This is the link of a rover's parallelogram leg: four to a leg, 6,000 a year, all alike. It swings from 53° below level to 15° above.

From the inner pivot's axis, the outer pivot is at 117.35 mm. Both are 6-32 screws, 3.5 mm across, with 9.5 mm washers up to 9.2 mm apart. One beam in each leg also carries the shock, bolted on at 68.45 by a 6-32 screw 11.1 mm long, which needs 3.5 mm of thread beyond the beam. Customers will want to move the shock in steps of 10 mm or less. Wire clips push into 3.6 mm holes at 39.1 and 97.8.

The next beam's line comes as near as 16.1 mm at full droop. Worst load: 67 N across the outer end, held by the shock, which also pushes 92 N along the beam, 14.1 mm off its face. Expect grit and stones.

All the given positions fit one row: 13 holes at 9.779 mm put a hole at both pivots, at the shock and at both clips, and they give the customer his steps. Every hole is 3.6 mm, so any beam fits anywhere and either way round.

Flat bar of 6061-T6, 9.53 × 6.35 mm, is as wide as the washers and leaves 6.6 mm to the next beam at full droop. The thickness leaves 4.75 mm of the shock's screw for thread. Only the holes and the rounded ends are machined.

At the shock's hole, 67 × 48.9 = 3,280 N mm over 91 mm³ is 36 MPa; the sideways push adds up to 92 × 17.3 / 40 = 40. Yield is about 275.

There is no bush. The beam turns directly on its screw, which keeps 6,000 parts a year simple, but the holes will wear in grit and the beam is then replaced.

The model, in build123d:

```python
"""Beam."""

from build123d import *

CLEAR = 3.6
BEAM_PITCH, BEAM_HOLES, BEAM_W, BEAM_T = 9.779, 13, 9.525, 6.35
BEAM_L = (BEAM_HOLES - 1) * BEAM_PITCH


def beam_outline():
    with BuildSketch() as outline:
        with Locations((BEAM_L / 2, 0)):
            SlotCenterToCenter(BEAM_L, BEAM_W)
    return outline.sketch


with BuildPart() as beam:
    extrude(beam_outline(), BEAM_T / 2, both=True)
    with Locations([(n * BEAM_PITCH, 0) for n in range(BEAM_HOLES)]):
        Hole(CLEAR / 2)

result = beam.part
```
